We need one gear that serves on both shafts of a right-angle drive in a prosthetic finger, at 1:1. The shafts cross at 90 degrees. Measured from the crossing point, each gear's back sits on a shoulder 5 mm away. One shaft is 2.00 mm and the other 1.98 mm in diameter; both have a flat 0.8 mm from the centre. A cover leaves 4.25 mm of radius round each shaft, and 3.1 mm of height from the shoulder. Torque reaches 0.2 Nm when the finger stalls, at every stroke's end and in both directions; speed is up to about 460 rpm. The gears run in grease. Ten go into each hand, so 2,000 a year.

Two thousand identical gears a year, each with teeth and a D-shaped bore, suit metal injection moulding: both come out of the tool in one shot.

A straight mitre gear of module 0.5 with 14 teeth has a 7 mm pitch circle and 7.7 mm outside, inside the 8.5 mm that the cover leaves. It is 2.7 mm high, which gives teeth about 1.3 mm wide.

At stall the mean tooth force is 0.2 Nm / 3.03 mm = 66 N. On one tooth that is roughly 400 MPa at the root. Stainless 420, hardened to 48 HRC, takes this with room to spare and resists rust if the grease is lost.

The bore is 2.03 mm with its flat at 0.815 mm, so it slides onto both shafts and leaves a film for adhesive. The flat carries the torque; the bond only keeps the gear on its shoulder. The hub narrows by 0.1 mm in diameter towards the back, which helps it out of the mould. Each gear's teeth are thinned by 0.08 mm at their large end, so the pair has 0.16 mm of backlash there.

CAD program (CadQuery, mm):

```python
"""Bevel gear. Straight mitre gear with a D bore; its back lies at z = 0."""

import math
import cadquery as cq

SHAFT_D, SHAFT_FLAT = 2, 0.8  # output shaft of a 10 mm planetary gearhead
BEVEL_MODULE, BEVEL_ANGLE = 0.5, 20
BEVEL_TEETH, BEVEL_BACKLASH, BEVEL_PLAY = 14, 0.08, 0.03
BEVEL_BACK, BEVEL_WIDTH, BEVEL_HUB_D = 5, 2.7, 4.6  # its back from the cone's apex


def polar(radius, degrees):
    return radius * math.cos(math.radians(degrees)), radius * math.sin(math.radians(degrees))


def tooth_gap(teeth, backlash, module, pressure_angle, shift=0.0):
    """One gap between involute teeth, about +X."""
    pitch, angle = module * teeth / 2, math.radians(pressure_angle)
    base, root, tip = pitch * math.cos(angle), pitch - (1.25 - shift) * module, pitch + 1.2 * module
    involute = lambda r: math.tan(math.acos(base / r)) - math.acos(base / r)
    half = lambda r: math.degrees((math.pi / 2 - 2 * shift * math.tan(angle)) / teeth + backlash / (2 * pitch) + involute(r) - involute(pitch))
    foot = max(base, root + 0.15 * module)
    radii = [foot + (tip - foot) * k / 4 for k in range(5)]
    return (
        cq.Workplane("XY")
        .spline([polar(r, half(r)) for r in radii])
        .lineTo(tip + module, 0)
        .lineTo(*polar(tip, -half(tip)))
        .spline([polar(r, -half(r)) for r in reversed(radii[:-1])], includeCurrent=True)
        .lineTo(*polar(root, -0.85 * half(foot)))
        .lineTo(*polar(root, 0.85 * half(foot)))
        .close()
        .val()
    )


def bevel_point(height, along=1.0):
    """Radius and z of the point that lies height above the pitch cone, at this share of the cone distance."""
    pitch, rise = BEVEL_MODULE * BEVEL_TEETH / 2, height * math.sqrt(0.5)
    return (pitch + rise) * along, BEVEL_BACK - (pitch - rise) * along


pitch = BEVEL_MODULE * BEVEL_TEETH / 2
back_cone = lambda share: cq.Plane(origin=(0, 0, BEVEL_BACK - 2 * pitch * share), xDir=(1, 0, 1), normal=(-1, 0, 1))
groove = cq.Solid.makeLoft(
    [
        tooth_gap(BEVEL_TEETH * math.sqrt(2), BEVEL_BACKLASH * share, BEVEL_MODULE * share, BEVEL_ANGLE).moved(back_cone(share).location)
        for share in (1.1, 0.5)
    ],
    True,
)
tip, heel = bevel_point(BEVEL_MODULE), bevel_point(-1.6 * BEVEL_MODULE)
toe = bevel_point(BEVEL_MODULE, (BEVEL_BACK - BEVEL_WIDTH) / (BEVEL_BACK - tip[1]))

blank = (
    cq.Workplane("XZ")
    .polyline([(0, 0), (BEVEL_HUB_D / 2 - 0.05, 0), (BEVEL_HUB_D / 2, heel[1]), heel, tip, toe, (0, BEVEL_WIDTH)])
    .close()
    .revolve(360, (0, 0), (0, 1))
)
grooves = (
    cq.Workplane("XY")
    .polarArray(0, 180 / BEVEL_TEETH, 360, BEVEL_TEETH)
    .eachpoint(lambda loc: groove.moved(loc))
)
flat = (
    cq.Workplane("XY")
    .box(SHAFT_D, SHAFT_D, BEVEL_WIDTH, centered=(False, True, False))
    .translate((SHAFT_FLAT + BEVEL_PLAY / 2, 0, 0))
)
bore = cq.Workplane("XY").circle((SHAFT_D + BEVEL_PLAY) / 2).extrude(BEVEL_WIDTH).cut(flat)

result = blank.cut(grooves).cut(bore)
```
